- Carries the idle side of a robot arm's shoulder joint. A reducer on the far side already fixes the joint's axis.
- Datum: the seat in the fixed cheek, z = 0, on the joint axis; the moving link lies toward −z.
- Cheek: 6 mm thick with a 92 mm bore. Six M4 threads on a 100 mm circle, in a recess 110 mm across.
- Bearing: 70 × 90 × 10 mm, from z = −6.5 to −16.5. Its outer ring slides in the link, whose face is at z = −6.5.
- The cheek's bore may lie slightly off the reducer's axis; this must not strain the bearings.
- Radial load 1.6 kN at the bearing; the link swings through 180°.
- A 12 mm cable bundle with plugs on its ends passes through: at least 50 mm clear.
- It must come out again for service, with its bearing, from the outside.
- 200 a year.

Two rigid centres on one axis would fight, so this part is centred by its bearing and only clamped by the cheek. Its pilot is 91.4 mm in the 92 mm bore, 0.3 mm free a side, and the screw holes are 4.8 mm for M4.

Friction then has to carry the load. Six M4 at about 4 kN each and a friction of 0.15 hold 3.6 kN, over twice the 1.6 kN.

It is turned from 6061 bar. The journal is 70.012 mm, a light press for the inner ring. A 75 mm shoulder, 1 mm long, stops that ring and keeps the wide pilot off the outer ring and the moving link.

The bore is 63 mm, which leaves 3.5 mm under the bearing and room for a plastic guard. The journal's root sees 1.6 kN × 5 mm, under 1 MPa.

The flange is 108 × 4.5 mm. Two M4 threads between its holes take screws that jack the stub out with its bearing.

The part in CadQuery (millimetres):

```python
"""J2 stub."""

import cadquery as cq

LEAD_IN = 0.5
FORK_PLAY = 0.5  # between a link and each cheek of its fork
SHOULDER_GAP = 33  # half the room between the cheeks
SHOULDER_TRAY = 39  # floor
NECK_HALF = SHOULDER_GAP - FORK_PLAY
journal, outside, width = 70, 90, 10  # bearing: bore, outside, width
flange_d, flange, pilot_d, bore = 108, 4.5, 92, 63  # flange diameter and thickness, pilot, bore
STUB_PLAY = 0.6
STUB_GRIP = 0.012
STUB_REACH = SHOULDER_TRAY - NECK_HALF
COARSE_CLEARANCE = 4.8
size, circle, count = 4, 100, 6  # stub screws

pilot, shoulder, reach = (pilot_d - STUB_PLAY) / 2, journal / 2 + (outside - journal) / 8, STUB_REACH
r = (journal + STUB_GRIP) / 2
rim = 0.3  # chamfer of the flange

# The corners (r, z) of the turned profile
profile = [
    (bore / 2, -reach - width),
    (r - LEAD_IN, -reach - width),
    (r, -reach - width + LEAD_IN),
    (r, -reach),
    (shoulder, -reach),
    (shoulder, 1 - reach),
    (pilot - LEAD_IN, 1 - reach),
    (pilot, 1 - reach + LEAD_IN),
    (pilot, 0),
    (flange_d / 2 - rim, 0),
    (flange_d / 2, rim),
    (flange_d / 2, flange - rim),
    (flange_d / 2 - rim, flange),
    (bore / 2 + LEAD_IN, flange),
    (bore / 2, flange - LEAD_IN),
]
body = cq.Workplane("XZ").polyline(profile).close().revolve(360, (0, 0, 0), (0, 1, 0))

# Coarse holes let the stub float; two of its screws, put in the threads between, jack it out with its bearing.
result = (
    body
    .faces(">Z").workplane(origin=(0, 0, 0))
    .polarArray(circle / 2, 0, 360, count)
    .hole(COARSE_CLEARANCE)
    .faces(">Z").workplane(origin=(0, 0, 0))
    .polarArray(circle / 2, 180 / count, 360, 2)
    .hole(size)
)
```
